Needed: a cover for the left side and the back of a travelling arm, so that hands and splashes stay off its belts and cables. 60 a year.

- Datum: the inner face of the arm's upright is x = 0, its top edge z = 0; y runs to the rear.
- Top plate: upper face z = 12, left edge x = -197.5, tapped M3 at x = -189.5, y = -132, 75 and 180.
- Rear: a face at y = 291.5 with two 3.4 mm holes at x = 5, z = -60 and -242. The M3 threads behind them begin at y = 287.5 and are 6 mm deep.
- It meets a front cover that ends at y = -250 with its outside at x = -200.5, and a side cover that begins at x = 10. Lower edges are level at z = -492.
- A fixed rail passes overhead at z = 24.5, and a fixed cable shelf whose screw heads hang down to z = 20. Stay right of x = -205, where the arm's buffers must project.
- It must come off without dismantling the arm. It speeds up at about 2 m/s².

The cover rides on the arm, so its weight costs drive force. In 1.5 mm 5052 aluminium it weighs about 1.6 kg; steel would be nearly three times that. It is laser-cut, bent and powder coated, which needs no tool of its own.

One upright bend joins the side wall, 542.5 mm long, to the back, 210.5 mm wide. With the corner folded there is no seam to fasten, and the L stands stiff by itself.

A flange 18 mm wide is turned in at the top and lies on the top plate, so the cover hangs there while its screws go in. Three M3 hold the flange and two hold the back, all from outside. The flange's top is at z = 13.5, and low screw heads, which end at about z = 15, still pass under the rail and the shelf's screws.

The flange runs only from y = -200 to 230, short of both ends of the side wall. A 0.5 mm gap is left to the front cover.

CAD program (FreeCAD, mm):

```python
"""Right arm cover."""

import FreeCAD as App
import Part
from FreeCAD import Vector

DOWN = Vector(0, 0, -1)
FRONT = Vector(0, -1, 0)
BACK = Vector(0, 1, 0)
UP = Vector(0, 0, 1)

CLEARANCE = {3: 3.4}
GUIDE_20 = dict(top=28)
SKIN = 1.5
SEAM = 0.5
BEAM_Z = 1597
ARM_W = 212
ARM_SEAM = -250
ARM_REAR = 293
ARM_LOW = 1065
TOP_PLATE_T = 12
SPINE_T = 10
ARM_Z = BEAM_Z - GUIDE_20["top"] - TOP_PLATE_T
ARM_RIGHT, ARM_TOP, COVER_LOW = SPINE_T + SKIN, TOP_PLATE_T + SKIN, ARM_LOW - ARM_Z
ARM_LEFT = ARM_RIGHT - ARM_W
COVER_FLANGE_Y, COVER_FLANGE_W, COVER_TOP_SCREWS = (-200, 230), 18, (-132, 75, 180)  # a key reaches each top screw from above
COVER_SCREWS_Z = (-60, -242)


def bent(start, corner, end, t, along):
    """A sheet with one square bend, extruded. The points are on its outside; the inside radius is t."""
    u = (start - corner).normalize()
    v = (end - corner).normalize()
    centre = corner + (u + v) * (2 * t)
    out = (u + v).normalize() * -1

    a, b = corner + u * (2 * t), corner + v * (2 * t)
    c, d = b + u * t, a + v * t
    edges = [
        Part.LineSegment(start, a).toShape(),
        Part.Arc(a, centre + out * (2 * t), b).toShape(),
        Part.LineSegment(b, end).toShape(),
        Part.LineSegment(end, end + u * t).toShape(),
        Part.LineSegment(end + u * t, c).toShape(),
        Part.Arc(c, centre + out * t, d).toShape(),
        Part.LineSegment(d, start + v * t).toShape(),
        Part.LineSegment(start + v * t, start).toShape(),
    ]
    return Part.Face(Part.Wire(edges)).extrude(along)


def screw_holes(points, way, m, depth):
    """Clearance holes."""
    return [Part.makeCylinder(CLEARANCE[m] / 2, depth, p, way) for p in points]


def outer_cover():
    """Left side and back of an arm, hung on the top plate by its flange."""
    x, high = ARM_LEFT, ARM_TOP - 2 * SKIN
    sides = bent(
        Vector(SPINE_T, ARM_REAR, COVER_LOW),
        Vector(x, ARM_REAR, COVER_LOW),
        Vector(x, ARM_SEAM + SEAM, COVER_LOW),
        SKIN,
        UP * (high - COVER_LOW),
    )
    y0, y1 = COVER_FLANGE_Y
    flange = bent(
        Vector(x + COVER_FLANGE_W, y0, ARM_TOP),
        Vector(x, y0, ARM_TOP),
        Vector(x, y0, 0),
        SKIN,
        BACK * (y1 - y0),
    )
    top_screws = [Vector(x + COVER_FLANGE_W - 7, y, ARM_TOP) for y in COVER_TOP_SCREWS]
    rear_screws = [Vector(SPINE_T / 2, ARM_REAR, z) for z in COVER_SCREWS_Z]
    holes = screw_holes(top_screws, DOWN, 3, SKIN) + screw_holes(rear_screws, FRONT, 3, SKIN)
    return sides.fuse(flange).removeSplitter().cut(holes)


result = outer_cover()
Part.show(result)
```
